Design the rear lid of a camera gimbal's roll joint. It shuts a pocket in the yaw arm and carries the roll motor. Datum: the roll axis at the pocket's rim; x up, y sideways, z back toward the motor, in mm.

- Outer edge of the pocket's rim, which is 1.25 wide: 11.5 radius round the axis, up to x = 34.5, y from −11.5 to 11.5; from x = 15 to 18.5 the −y side slopes out to −15.
- Locating seats of 3.1 mm at (10, ±7.2), floors 2.2 inside the rim. M1.6 threads there and at (31.3, 8.3) and (31.3, −11.8).
- A 1.2 mm driver board lies inside the pocket, level with its rim, with 3.2 mm holes over the seats. It is held to the lid at (20.2, ±7.4). One part, 1.6 high, stands at (15.1, 7).
- Motor: 8.47 mm pilot, three M1.6 screws on 6.2 radius at 60, 180 and 300 degrees from x, a flat lead at x = 6.2. Its 18.6 mm can turns 2.3 behind the mounting face.
- The lead needs a loop 25 long over the board.
- The camera, up to 88 g, hangs 14 ahead of the yaw axis; this lid lies about 29 behind it and should help the roll motor and the arms to balance it.
- 20,000 a year.

Mass is useful here, since the lid helps to balance the camera across the yaw axis. Zinc is about 2.5 times as dense as aluminium, so the lid weighs about 12 g instead of 5 without growing. Its 12 × 29 = 350 g mm are under a third of the camera's 88 × 14 = 1230; the roll motor and the arms behind the axis must bring the rest. It is die cast, then machined at the rim and motor seat.

The lid is 2.9 mm high, with 1.6 mm left over the board for the motor's screws, whose heads are 1.3 mm high. A box 4.9 mm high holds the lead's loop. It starts 9.9 mm above the axis, beside the motor. A small pocket gives the tall part 1.9 mm.

Two posts of 3.07 mm enter the 3.1 mm seats and centre the motor. They are 2.2 mm long and stand on the seats' floors, so the screws through them clamp metal and not the board. The board is held by its own two screws, in tapped holes in the lid.

All four cover screws are sunk 1.3 mm, so their heads end flush.

The part in CadQuery (millimetres):

```python
"""Roll cover."""

from math import cos, radians, sin, sqrt, tan
import cadquery as cq

HEADROOM = 2.5  # added to the yaw arm's height, so that the camera clears the gimbal's top when it rolls
WALL = 1.2
DRAFT = 1.5
CORE_DRAFT = 3
STOCK = 0.3  # left on the faces that are machined
CORNER, FLOOR_ROUND = 0.8, 0.5  # inside the castings
CROWN = 0.5
LEAD_IN, EDGE = 0.3, 0.2  # chamfers of bores, and of small turned pieces
M16 = 1.6
CLEAR = {M16: 1.8}
HEAD_SEAT = 3.5  # counterbore for an ISO 7045 M1.6 head
POST_D = 3.07
POST_GRIP = 0.8
PILOT_SEAT = 8.5
MOTOR_CIRCLE, MOTOR_ANGLES = 6.2, (60, 180, 300)  # three screws, and the lead's slot at 0 degrees
BOARD_R = 9.8
BOARD_T = 1.2
BOARD_CORNER = 2
LID_H = 2.9
BLISTER, BLISTER_H = (9.9, 23.4, 10.4), 4.9  # the roll cover's box: from, to, width
LOOP_ROOM = 3.7
POSTS, TAIL_SCREWS = [(10, 7.2), (10, -7.2)], [(20.2, 7.4), (20.2, -7.4)]
LID_ROOM = 1.6
BULK_CAP, BULK_ROOM = (15.1, 7), (4.4, 2.8, 1.9)  # the tallest part, 1.6 high, and the room over it in the roll cover
RIBBON_WAY = 5.4
SLOT_W = 2
ARM_R = 11.5
ARM_TOP = 32 + HEADROOM
ARM_WALL = 1.25
BULGE_Y, BULGE_FROM, BULGE_SLOPE = -15, 18.5, 3.5
CORNER_SCREWS = [(ARM_TOP - 3.2, BULGE_Y + 3.2), (ARM_TOP - 3.2, ARM_R - 3.2)]
COVER_BOSS = 2.5
COVER_SINK = 1.3
BOARD_GAP = 0.2  # the board is screwed to the cover and stands clear of the arm
ROLL_POST = BOARD_T + BOARD_GAP + POST_GRIP
MOTOR_SCREWS = [(MOTOR_CIRCLE * cos(radians(a)), MOTOR_CIRCLE * sin(radians(a))) for a in MOTOR_ANGLES]


def crowned(outline, foot, top, radius=CROWN, lean=DRAFT):
    """The drafted outline, rounded where its walls meet its top."""
    inset = (top - foot) * tan(radians(lean))
    wires = [
        outline(0).moved(cq.Location((0, 0, foot))),
        outline(inset).moved(cq.Location((0, 0, top))),
    ]
    prism = cq.Workplane(obj=cq.Solid.makeLoft(wires, True))
    return prism.faces(">Z").edges().fillet(radius)


def corners(wire):
    """The vertices at which an outline kinks."""
    found = []
    for vertex in wire.Vertices():
        ways = [
            edge.tangentAt(end)
            for edge in wire.Edges()
            for end in (0, 1)
            if (edge.positionAt(end) - vertex.Center()).Length < 1e-4
        ]
        if len(ways) == 2 and abs(ways[0].dot(ways[1])) < 0.999:
            found.append(vertex)
    return found


def panel(x0, x1, width, corner, foot, top, radius, lean, y=0):
    """A drafted block with rounded corners and a rounded top."""
    return (
        cq.Workplane("XY", origin=((x0 + x1) / 2, y, foot))
        .sketch()
        .rect(x1 - x0, width)
        .vertices()
        .fillet(corner)
        .finalize()
        .extrude(top - foot, taper=lean)
        .faces(">Z")
        .edges()
        .fillet(radius)
    )


def pocket_outline(inset):
    r, top, wide = ARM_R - inset, ARM_TOP - inset, BULGE_Y + inset
    shift = inset * tan(radians(22.5))
    wire = (
        cq.Workplane("XY")
        .moveTo(0, r)
        .lineTo(top, r)
        .lineTo(top, wide)
        .lineTo(BULGE_FROM + shift, wide)
        .lineTo(BULGE_FROM - BULGE_SLOPE + shift, -r)
        .lineTo(0, -r)
        .threePointArc((-r, 0), (0, r))
        .wire()
        .val()
    )
    # the leftmost kink is the hollow one
    outer = sorted(corners(wire), key=lambda vertex: vertex.X)[1:]
    wire = wire.fillet2D(2 - inset, outer)
    return wire.fillet2D(2 + inset, corners(wire))


def room(inset):
    """A cored pocket round its bosses."""
    r, top, wide = ARM_R - ARM_WALL - inset, ARM_TOP - ARM_WALL - inset, BULGE_Y + ARM_WALL + inset
    boss = COVER_BOSS + inset
    slant = boss * sqrt(0.5)
    shelf = inset - BOARD_R
    (px, py), (tx, ty) = POSTS[0], TAIL_SCREWS[0]
    (cx, low), (_, high) = CORNER_SCREWS
    wire = (
        cq.Workplane("XY")
        .moveTo(0, r)
        # upper post and tail screw
        .lineTo(px - boss, r)
        .lineTo(px - boss, py)
        .threePointArc((px, py - boss), (px + boss, py))
        .lineTo(px + boss, r)
        .lineTo(tx - boss, r)
        .lineTo(tx - boss, ty)
        .threePointArc((tx, ty - boss), (tx + boss, ty))
        .lineTo(tx + boss, r)
        # corner screws
        .lineTo(cx - boss, r)
        .lineTo(cx - boss, high)
        .threePointArc((cx - slant, high - slant), (cx, high - boss))
        .lineTo(top, high - boss)
        .lineTo(top, low + boss)
        .lineTo(cx, low + boss)
        .threePointArc((cx - slant, low + slant), (cx - boss, low))
        .lineTo(cx - boss, wide)
        # lower tail screw and post, with solid metal between them
        .lineTo(tx + boss, wide)
        .lineTo(tx + boss, -ty)
        .threePointArc((tx, boss - ty), (tx - boss, -ty))
        .lineTo(tx - boss, shelf)
        .lineTo(px + boss, shelf)
        .lineTo(px + boss, -py)
        .threePointArc((px, boss - py), (px - boss, -py))
        .lineTo(px - boss, -r)
        .lineTo(0, -r)
        .threePointArc((-r, 0), (0, r))
        .wire()
        .val()
    )
    return wire.fillet2D(CORNER - inset, corners(wire))


def cast_roll_cover():
    start, end, width = BLISTER
    x, y = BULK_CAP
    length, breadth, height = BULK_ROOM
    return (
        crowned(pocket_outline, -STOCK, LID_H)
        .union(panel(start, end, width, BOARD_CORNER, LID_H, BLISTER_H, CROWN, DRAFT))
        .cut(crowned(room, -STOCK, LID_ROOM, FLOOR_ROUND, CORE_DRAFT))
        .cut(panel(start + WALL, end - WALL, width - 2 * WALL, 1, LID_ROOM, LOOP_ROOM, FLOOR_ROUND, CORE_DRAFT))
        .cut(panel(x - length / 2, x + length / 2, breadth, CORNER, 0, height, FLOOR_ROUND, CORE_DRAFT, y))
    )


posts = (
    cq.Workplane("XY")
    .pushPoints(POSTS)
    .circle(POST_D / 2)
    .extrude(-ROLL_POST)
    .faces("<Z")
    .edges()
    .chamfer(EDGE)
)

# the rim is milled flat at z = 0
part = (
    cast_roll_cover()
    .cut(cq.Workplane("XY").box(100, 100, 5, centered=(True, True, False)).translate((0, 0, -5)))
    .union(posts)
)

result = (
    part.copyWorkplane(cq.Workplane("XY", origin=(0, 0, LID_H)))
    # the pilot bore, three screw holes and the lead's slot
    .pushPoints([(0, 0)])
    .cskHole(PILOT_SEAT, PILOT_SEAT + 2 * LEAD_IN, 90)
    .pushPoints(MOTOR_SCREWS)
    .hole(CLEAR[M16])
    .pushPoints([(MOTOR_CIRCLE, 0)])
    .slot2D(RIBBON_WAY, SLOT_W, 90)
    .cutBlind(-2)
    .pushPoints(POSTS + CORNER_SCREWS)
    .cboreHole(CLEAR[M16], HEAD_SEAT, COVER_SINK)
    .pushPoints(TAIL_SCREWS)
    .hole(M16)
)
```
